- Adhesive tape, stuck to a microplate's seal, is folded back round this part's edge and takes the seal along, sideways to a reel.
- Datum: right edge of the supporting bar (X 0, left positive), axis of the 25 mm pressing roller (Y 0, forward positive), bar's top (Z 0).
- The bar is 12 wide. From Y 125 another part lies on it.
- Tape: 80 wide, 0.2 thick, X 32 to 112. It comes forward under the part and folds up along a 45 degree line from X 112, Y 23 to X 32, Y 103. It leaves to the right, over the top and across the bar.
- The microplate comes from the roller's side, 0.6 mm below Z 0.
- A cheek stands at X 119.
- The side plate that carries the bar stands behind Y 15, from X 12 to X 22, and rises past this part.
- Pull: up to 90 N in the leaving tape, 41 N before the fold.
- The edge must not cut the tape. It is cleaned with ethanol and adhesive remover.
- 150 a year.

A thin, smooth edge at 45 degrees is the whole task. It has to stand up to solvents and to tape rubbing along it, so I take 3 mm stainless sheet, laser-cut, ground on three edges, tumbled and passivated. The tape pulls almost in the sheet's own plane, so the sheet can reach out from the bar on one side.

The tape covers 80 x √2 = 113 mm of the slanted edge. The edge is 151 long and runs past the tape at both ends.

A 10 degree bevel on top thins the edge to 1 mm. That folds the tape tightly, yet stays blunt. The underside stays flat over the microplate, except at the rear, where a 20 degree bevel lifts it by 0.8 so that the incoming plate doesn't catch. The right edge slopes down by 0.8 where the tape leaves.

Three countersunk M3 screws hold the sheet to the bar. The tape runs over two of them, so their heads lie 0.1 below the surface. The rear edge stays 5.2 mm off the roller, the left end 1 mm off the cheek. The rear edge lies at Y 15.5, 0.5 mm ahead of the side plate. With no gap there, a sheet cut slightly long would push the countersunk screws off centre.

The part in FreeCAD (millimetres):

```python
"""Peel plate. X runs to the right and Y to the back, both opposite to the brief's; the finished piece's origin is the brief's X 0, Y 15, Z 0."""

import FreeCAD as App
import Part
from FreeCAD import Vector
from math import copysign, radians, tan

X, Y, Z = Vector(1, 0, 0), Vector(0, 1, 0), Vector(0, 0, 1)
PLATE = 10
CARRIAGE_15 = (32, 58.8, 16, 25, 4)
COLUMN_Y = 358
HEAD_Y = COLUMN_Y - CARRIAGE_15[2]
SIDE_X = 126
CHEEK_X = 29
GUSSET_FRONT = HEAD_Y - 2 * PLATE
PEEL_Z, PEEL_T, PEEL_LINE, PEEL_NOSE = 186, 3, 350, 213  # the edge lies on x + y = PEEL_LINE
BAR_X = SIDE_X + PLATE
BAR_W = 12
CLEARANCE = {3: 3.4}

PEEL_AT = Vector(BAR_X + BAR_W, GUSSET_FRONT, PEEL_Z)
PEEL_BACK = GUSSET_FRONT - 0.5  # the rear edge, clear of the side plate
PEEL_EDGE = [(CHEEK_X + 1, PEEL_LINE - CHEEK_X - 1), (PEEL_LINE - PEEL_NOSE, PEEL_NOSE)]
PEEL_BEVELS = [(PEEL_EDGE[0], X - Y, 1, 10), ((BAR_X + BAR_W, PEEL_NOSE), Y, 2.2, 20), ((BAR_X + BAR_W, PEEL_BACK), -X, 0.8, -20)]  # start, way, height, angle: peeling edge, tape's way off, plate's way in


def outline(*corners):
    """A face from corners (x, y)."""
    points = [Vector(x, y, PEEL_Z) for x, y in corners]
    return Part.Face(Part.makePolygon(points + points[:1]))


plate = outline(*PEEL_EDGE, (BAR_X + BAR_W, PEEL_NOSE), (BAR_X + BAR_W, PEEL_BACK), (CHEEK_X + 1, PEEL_BACK)).extrude(Z * PEEL_T)
corners = [e for e in plate.Edges if e.BoundBox.ZLength > PEEL_T / 2 and abs(e.CenterOfMass.x - BAR_X - BAR_W) < 0.01]
plate = plate.makeFillet(2, corners)

for start, way, height, angle in PEEL_BEVELS:
    rise = copysign(PEEL_T, angle)
    way = Vector(way).normalize()
    across = Z.cross(way)
    origin = Vector(*start, PEEL_Z + height) - way * 200
    points = [origin, origin + across * (rise / tan(radians(angle))) + Z * rise, origin + Z * rise, origin]
    plate = plate.cut(Part.Face(Part.makePolygon(points)).extrude(way * 400))

# countersunk M3 screws, sunk 0.1
m, sunk = 3, 0.1
top = 1.12 * m + sunk
for y in (230, 272, 314):
    place = Vector(BAR_X + BAR_W / 2, y, PEEL_Z)
    plate = plate.cut(Part.makeCylinder(CLEARANCE[m] / 2, PEEL_T, place - Z))
    plate = plate.cut(Part.makeCone(0, top, top, place + Z * (PEEL_T - top)))

# the piece's origin is in line with the side plate's front, 0.5 behind the rear edge
result = plate.translated(PEEL_AT * -1)
Part.show(result)
```
